This body holds two opposed toothed pistons beside the shaft of a pneumatic swivel drive. Datum: shaft axis z, piston plane z = 0, pistons along x.

- Pistons: 25 mm, y ±16.2, 10 bar at their ends. Their seals, 25.6 mm free, pass the pinion opening at assembly.
- Pinion: 18.9 mm across.
- Caps at x ±55: spigots 24.9 × 4, M5 at y ±29, z ±13.5, 3 mm pins at z 14, air mouths at y ±21.5, z −15.6.
- Top z 20: collar M56 × 0.75, pilot 55.15, 6 deep; its 47 mm bearing rests at z 13.6.
- Bottom z −20: 28 × 7 bearing from z −20.6, floating 0.3; M6 and 9 mm sleeves at x ±40.
- Top accessories: 12 mm sleeves at x ±40; at x ±49, 9 mm sleeves at y ±17 and M4 at y ±7.
- Switch slots, two a side, z ±4.85: mouth 5.3, inside 6.6, depth 5.
- 1,200 a year.

Bores, air passages and switch slots all run along x, so I extrude them together in 6063 and saw to length. At 1,200 a year that beats drilling 3 mm passages 110 mm deep. The bores are then bored to position and honed for the seals, and the part is anodised.

The slots leave 2.9 mm to the bores. The thinnest wall that holds pressure is under the upper bearing, where its seat at z 13.6 lies 1.1 mm above a bore. At 10 bar that is about 1 × 12.5 / 1.1 = 11 MPa as a hoop.

The 20 mm pinion room breaks into both bores and would leave an edge that cuts a seal on its way in. There I relieve each bore to 25.3 mm, shifted 0.5 mm toward the shaft, with 14° ramps. A free seal stands 0.3 mm proud of the bore, and the relief is at least 0.38 mm deep along that edge.

The lower bearing's seat is 6.7 mm deep, which gives the outer ring its 0.3 mm of float.

CAD program (build123d, mm):

```python
"""Body."""

from math import radians, tan
from build123d import *

BORE, BORE_Y = 25, 16.2
BODY_L, BODY_W, BODY_H, TOP_W, SHOULDER_W, CORNER_R = 110, 73, 40, 66.4, 72.6, 1
SLOT_FLOOR, SLOT_LIP, SLOT_Z, SLOT_MOUTH, SLOT_ROOM, SLOT_R = 31.5, 35, 4.85, 5.3, 6.6, 0.4  # T-slots for 8 mm proximity switches
SEAL_LEAD, SEAL_ANGLE = 0.6, 30  # the ramp at a bore's mouth that a seal passes
PASSAGE_D, PASSAGE_Y, PASSAGE_Z = 3, 21.5, -15.6  # lengthwise air passages
CAP_SCREWS = [(y, z) for y in (-29, 29) for z in (-13.5, 13.5)]
CAP_TAP, CAP_DRILL = 12.5, 15
MOUNT_X, MOUNT_RECESS_D, MOUNT_RECESS, MOUNT_HEAD_D, MOUNT_HEAD = 40, 12, 2.6, 10.5, 10  # recess for a 12 mm centring sleeve
MOUNTS = [(x, 0) for x in (-MOUNT_X, MOUNT_X)]
MOUNT_TAP = 14  # M6 from below
SLEEVE_D = 9
SLEEVE_RECESS = 2.1
ACCESSORY_X = 49
TOP_RECESSES = [(x, y) for x in (-ACCESSORY_X, ACCESSORY_X) for y in (-17, 17)]
TOP_THREADS = [(x, y) for x in (-ACCESSORY_X, ACCESSORY_X) for y in (-7, 7)]
TOP_TAP, TOP_DRILL, THREAD_SINK = 6, 7.5, 0.3
PINION_ROOM = 20
WINDOW_D, WINDOW_Y, WINDOW_L, WINDOW_RAMP = 25.3, BORE_Y - 0.5, 19.6, 14  # each bore is relieved where the pinion room breaks in, so that a seal passes clear of that edge
KEY_Z = 14
KEY_FREE_D = 3.5
KEY_ROOM = 4
MAIN_Z = 13.6
FOOT_BEARING, FOOT_Z, FOOT_FLOAT = (15, 28, 7), -20.6, 0.3  # 6902; its outer ring floats
RING_RELIEF_D, RING_RELIEF = 43, 0.3  # clears the inner ring
LEAD = 0.3  # chamfer at the mouth of a fit
COLLAR_THREAD = 56
COLLAR_PILOT = 55.2
BODY_THREAD = 4.8
COARSE = {2.5: 0.45, 3: 0.5, 4: 0.7, 5: 0.8, 6: 1}
UP, DOWN = (0, 0, 1), (0, 0, -1)


def half_section(outline):
    """The half section of a round piece from its (diameter, z) corners."""
    with BuildSketch(Plane.XZ) as section:
        Polygon(*[(d / 2, z) for d, z in outline], align=None)
    return section.sketch


def holes(places, way, steps):
    """Cuts a stepped hole, given as (diameter, depth) corners, from each place along way."""
    outline = [(0, 0), *steps] + [(0, steps[-1][1])] * (steps[-1][0] > 0)
    with BuildPart(mode=Mode.PRIVATE) as cutter:
        revolve(half_section(outline), Axis.Z)
    add([Plane(place, z_dir=way).location * cutter.part for place in places], mode=Mode.SUBTRACT)


def level(points, z):
    return [(x, y, z) for x, y in points]


def across(points, x):
    return [(x, y, z) for y, z in points]


def point_length(d):
    return d / 2 / tan(radians(59))


def plain(d, depth, start=0):
    return [(d, start), (d, depth)]


def drilled(d, depth, start=0):
    return [*plain(d, depth, start), (0, depth + point_length(d))]


def recess(d, depth, lead=LEAD):
    return [(d + 2 * lead, 0), *plain(d, depth, lead)]


def ramp(d, lead=SEAL_LEAD, start=0):
    return [(d + 2 * lead, start), (d, start + lead / tan(radians(SEAL_ANGLE)))]


def tapped(d, thread, depth, start=0):
    return [*plain(d, thread, start), *drilled(d - COARSE[d], depth, thread)]


def sunk(d, thread, depth):
    """A tapped hole with a small countersink."""
    return [(d + 2 * THREAD_SINK, 0), *tapped(d, thread, depth, THREAD_SINK)]


def key_room():
    return [(KEY_FREE_D + 2 * LEAD, 0), *drilled(KEY_FREE_D, KEY_ROOM, LEAD)]


def body_section():
    """The extruded outline, with two T-slots a side."""
    with BuildSketch() as section:
        lip = SLOT_Z + SLOT_MOUTH / 2
        side = [(TOP_W / 2, -BODY_H / 2), (SHOULDER_W / 2, -lip), (BODY_W / 2, -lip + SLOT_MOUTH), (BODY_W / 2, lip - SLOT_MOUTH), (SHOULDER_W / 2, lip), (TOP_W / 2, BODY_H / 2)]
        Polygon(*side, *[(-y, -z) for y, z in side], align=None)
        fillet([v for v in section.vertices() if abs(v.Y) > lip + 1], CORNER_R)
        for way in (-1, 1):
            with Locations([(way * (SLOT_FLOOR + SLOT_LIP) / 2, z) for z in (-SLOT_Z, SLOT_Z)]):
                RectangleRounded(SLOT_LIP - SLOT_FLOOR, SLOT_ROOM, SLOT_R, mode=Mode.SUBTRACT)
            with Locations([(way * BODY_W / 2, z) for z in (-SLOT_Z, SLOT_Z)]):
                Rectangle(BODY_W / 2 - SLOT_FLOOR, SLOT_MOUTH, mode=Mode.SUBTRACT)
    return section.sketch


FOOT_SEAT = BODY_H / 2 + FOOT_Z + FOOT_BEARING[2] + FOOT_FLOAT

top = BODY_H / 2
with BuildPart() as body:
    extrude(Plane.YZ * body_section(), BODY_L / 2, both=True)
    holes([(-BODY_L / 2, y, 0) for y in (-BORE_Y, BORE_Y)], (1, 0, 0), [*ramp(BORE), *[(d, BODY_L - x) for d, x in reversed(ramp(BORE))]])
    holes([(-BODY_L / 2, y, PASSAGE_Z) for y in (-PASSAGE_Y, PASSAGE_Y)], (1, 0, 0), plain(PASSAGE_D, BODY_L))
    for way in (-1, 1):
        holes(across(CAP_SCREWS, way * BODY_L / 2), (-way, 0, 0), tapped(5, CAP_TAP, CAP_DRILL))
        holes([(way * BODY_L / 2, 0, KEY_Z)], (-way, 0, 0), key_room())
        holes([(0, y, 0) for y in (-WINDOW_Y, WINDOW_Y)], (way, 0, 0), [*plain(WINDOW_D, WINDOW_L / 2), (WINDOW_D - 2, WINDOW_L / 2 + 1 / tan(radians(WINDOW_RAMP)))])
    # collar thread and pilot, pinion room and lower bearing seat
    floor = top - MAIN_Z
    holes([(0, 0, top)], DOWN, [*plain(COLLAR_THREAD, BODY_THREAD), *plain(COLLAR_PILOT, floor, BODY_THREAD), *plain(RING_RELIEF_D, floor + RING_RELIEF, floor), *plain(PINION_ROOM, BODY_H, floor + RING_RELIEF)])
    holes([(0, 0, -top)], UP, recess(FOOT_BEARING[1], FOOT_SEAT))
    # mounting pattern
    holes(level(MOUNTS, top), DOWN, [*recess(MOUNT_RECESS_D, MOUNT_RECESS), *plain(MOUNT_HEAD_D, MOUNT_HEAD, MOUNT_RECESS), *plain(6 - COARSE[6], BODY_H, MOUNT_HEAD)])
    holes(level(MOUNTS, -top), UP, [*recess(SLEEVE_D, SLEEVE_RECESS), *plain(6, MOUNT_TAP, SLEEVE_RECESS)])
    holes(level(TOP_RECESSES, top), DOWN, recess(SLEEVE_D, SLEEVE_RECESS))
    holes(level(TOP_THREADS, top), DOWN, sunk(4, TOP_TAP, TOP_DRILL))

result = body.part
```
